Each ankle crank on our walking robot has an open well with screw heads at its bottom. Close it with a cover that keeps dirt out and leaves nothing for a finger or cloth to catch on. The crank's outer face is the datum. The well is Ø38 and 17.5 mm deep, the screw heads fill its lowest 4 mm, and the hub round it is Ø44. The crank swings quickly back and forth, so the cover must not work loose, and a fitter has to be able to get back to the screws. It carries no load. Four per robot, 800 a year.

With no load to carry, a light plastic cap that holds itself is enough, and it adds no screws to a moving part. I print it in PA12 powder: small round caps pack densely in one build and need no mould.

Eight sprung fingers, 10 mm long with a wall of 1.2 mm, press into the well. They stand in a ring 37.4 mm across, parted by slits 1.5 mm wide up to the disc, and a bead near the tip of each reaches 38.5 mm. Their last millimetre tapers to 37.2 mm to start the cap straight. They end 3.5 mm above the screw heads.

A plain ring, 0.15 mm wider than the well, can't be trusted to hold. Printed PA12 scatters by about ±0.3 mm at this size, so such a fit runs from 0.45 mm tight to 0.15 mm loose, and a loose cap drops out of a swinging crank. The beads stay 0.2 to 0.8 mm wider than the well, and the fingers spring to suit. At 0.2 mm they press with about 12 N in all. With a friction of 0.25 that holds the 4 g cap by 3 N, over 70 times its weight, and half of it may creep away without harm.

The visible disc is 42 mm across, 1 mm inside the hub's edge all round, so nothing overhangs. It rises from 1.4 mm at the rim to 2.7 mm in the middle, a low dome that cloth slides over.

The disc lies flat on the hub, and a plain rim gives a fitter nowhere to lift it, so the screws can't be reached without spoiling the cap or the crank. A nick under the rim, 8 mm wide, 0.6 mm high and 1.5 mm deep, therefore takes a small screwdriver with a 0.5 mm tip. It is too low for a finger or cloth to catch in, and it ends 0.5 mm short of the well, so dirt stays out. The rim is 1.4 mm thick to leave 0.8 mm over the nick; a rim of 0.9 mm leaves only 0.3 mm, which would break.

The part in build123d (millimetres):

```python
"""Crank cap."""

from build123d import *

FINGERS = (37.4, 10, 1.5)  # sprung, in the well: outside diameter, length, width of the slits between them
BEAD = 38.5  # across the fingers' beads: wider than the well, whatever the print's scatter
NICK = (8, 0.6, 1.5)  # for a screwdriver under the rim: width, height, depth
CRANK_HUB = 44
CRANK_WELL = 38
ADD, CUT = Mode.ADD, Mode.SUBTRACT


def outline(corners, radius=0):
    """A polygon; a third number at a corner is its own radius."""
    with BuildSketch(mode=Mode.PRIVATE) as sketch:
        points = [c[:2] for c in corners]
        turning = sum(a[0] * b[1] - a[1] * b[0] for a, b in zip(points, points[1:] + points[:1]))
        Polygon(*(points if turning > 0 else points[::-1]), align=None)
        for corner in corners:
            if r := corner[2] if len(corner) > 2 else radius:
                fillet(sketch.vertices().sort_by_distance((*corner[:2], 0))[0], r)
    return sketch.sketch


def spun(profile, at=Location(), mode=ADD):
    """Revolves (diameter, z) corners about z."""
    body = revolve((Plane.XZ * outline([(d / 2, z) for d, z in profile])).face(), Axis.Z, mode=Mode.PRIVATE)
    return add(at * body, mode=mode)


(outside, length, gap), (width, height, depth), rim = FINGERS, NICK, CRANK_HUB - 2

with BuildPart() as piece:
    spun([(0, 0), (CRANK_WELL - 3, 0), (CRANK_WELL - 3, -length), (CRANK_WELL - 0.8, -length), (BEAD, 1 - length), (BEAD, 2 - length), (outside, 3 - length), (outside, 0),
          (rim, 0), (rim, 1.4), (30, 2), (16, 2.5), (0, 2.7)])
    with Locations((0, 0, -length / 2)):
        for k in range(4):  # each cut makes two slits; a finger stands behind the nick
            Box(CRANK_HUB, gap, length, rotation=(0, 0, 22.5 + 45 * k), mode=CUT)
    with Locations((rim / 2 - depth, 0, height / 2)):
        Box(2 * depth, width, height, align=(Align.MIN, Align.CENTER, Align.CENTER), mode=CUT)

result = piece.part
```
